Design the rolling element of a thrust bearing in which sixteen share a 29 kN axial load, 1,810 N each. It rolls between two flat washers of about 60 HRC, set 2.0 mm apart, with its axis pointing at the shaft. Its pocket in a sheet-metal cage is centred 9.5 mm from the shaft axis, is 5.0 mm long and guides it at a width of 2.08 mm. Tabs over the last 0.9 mm at each end of the pocket keep it in, so it must reach well under them, with 0.1 to 0.3 mm of end play.

At 1,000 r/min of the shaft it spins at 4,750 r/min in the cage, in oil or grease up to 120 °C. Contact pressure may reach 4,000 MPa at full load. Eight million a year are required.

The washers fix the diameter at 2.0 mm. I make the length 4.8 mm, which leaves 0.2 mm of end play and reaches under the tabs at both ends.

With 0.15 mm rounded edges, 4.5 mm carries load, or 403 N/mm. For steel on steel, evenly spread, the pressure is √(403 × 113,000 / (π × 1.0)) = 3,810 MPa. The 4,000 allowed leaves 5% for a higher peak near the ends, still to be tested. That calls for 100Cr6 bearing steel, hardened through.

A straight cylinder would dig its ends into the wider washers. Only the middle 2.8 mm is therefore straight, and over the last 1.0 mm at each end a crown falls away, by about 0.007 mm where the rounded edge begins. At full load each contact squeezes in by about 0.010 mm, so the crown is taken up and most of the length works.

Blanks are cropped from wire and squared in a cold header, which is quick and wastes little. Centreless grinding after hardening gives the diameter and the crowns. Rollers are then polished and sorted by size, so that the sixteen in a bearing share the load.

The model, in FreeCAD:

```python
"""Roller."""

import math

import FreeCAD as App
import Part
from FreeCAD import Vector

ROLLER_D = 2.0
ROLLER_L = 4.8
ROLLER_EDGE = 0.15
CROWN, CROWN_L = 0.01, 1.0  # drop and length of the relief that takes the load off each end


def roller_section():
    """Half a roller, as radius and length: a straight middle, and a crown that runs into the round edge at each end."""
    radius, end = ROLLER_D / 2, ROLLER_L / 2
    crown_radius = (CROWN_L**2 + CROWN**2) / (2 * CROWN)  # tangent to the straight middle
    crown_x = radius - crown_radius

    # the round edge touches the end face at flat_x and the crown at (edge_x, edge_z)
    inner_radius = crown_radius - ROLLER_EDGE
    flat_x = crown_x + math.sqrt(inner_radius**2 - (CROWN_L - ROLLER_EDGE) ** 2)
    edge_x = crown_x + (flat_x - crown_x) * crown_radius / inner_radius
    edge_z = end - CROWN_L + (CROWN_L - ROLLER_EDGE) * crown_radius / inner_radius

    # halfway points of the crown and of the round edge
    crown_angle = math.asin((CROWN_L - ROLLER_EDGE) / inner_radius)
    crown_mid_x = crown_x + crown_radius * math.cos(crown_angle / 2)
    crown_mid_z = end - CROWN_L + crown_radius * math.sin(crown_angle / 2)
    edge_angle = (crown_angle + math.pi / 2) / 2
    edge_mid_x = flat_x + ROLLER_EDGE * math.cos(edge_angle)
    edge_mid_z = end - ROLLER_EDGE + ROLLER_EDGE * math.sin(edge_angle)

    bottom = Vector(0, 0, -end)
    bottom_flat = Vector(flat_x, 0, -end)
    bottom_edge = Vector(edge_x, 0, -edge_z)
    bottom_crown = Vector(radius, 0, CROWN_L - end)
    top_crown = Vector(radius, 0, end - CROWN_L)
    top_edge = Vector(edge_x, 0, edge_z)
    top_flat = Vector(flat_x, 0, end)
    top = Vector(0, 0, end)

    curves = [
        Part.LineSegment(bottom, bottom_flat),
        Part.Arc(bottom_flat, Vector(edge_mid_x, 0, -edge_mid_z), bottom_edge),
        Part.Arc(bottom_edge, Vector(crown_mid_x, 0, -crown_mid_z), bottom_crown),
        Part.LineSegment(bottom_crown, top_crown),
        Part.Arc(top_crown, Vector(crown_mid_x, 0, crown_mid_z), top_edge),
        Part.Arc(top_edge, Vector(edge_mid_x, 0, edge_mid_z), top_flat),
        Part.LineSegment(top_flat, top),
        Part.LineSegment(top, bottom),
    ]
    return Part.Face(Part.Wire([curve.toShape() for curve in curves]))


result = roller_section().revolve(Vector(0, 0, 0), Vector(0, 0, 1), 360)
Part.show(result)
```
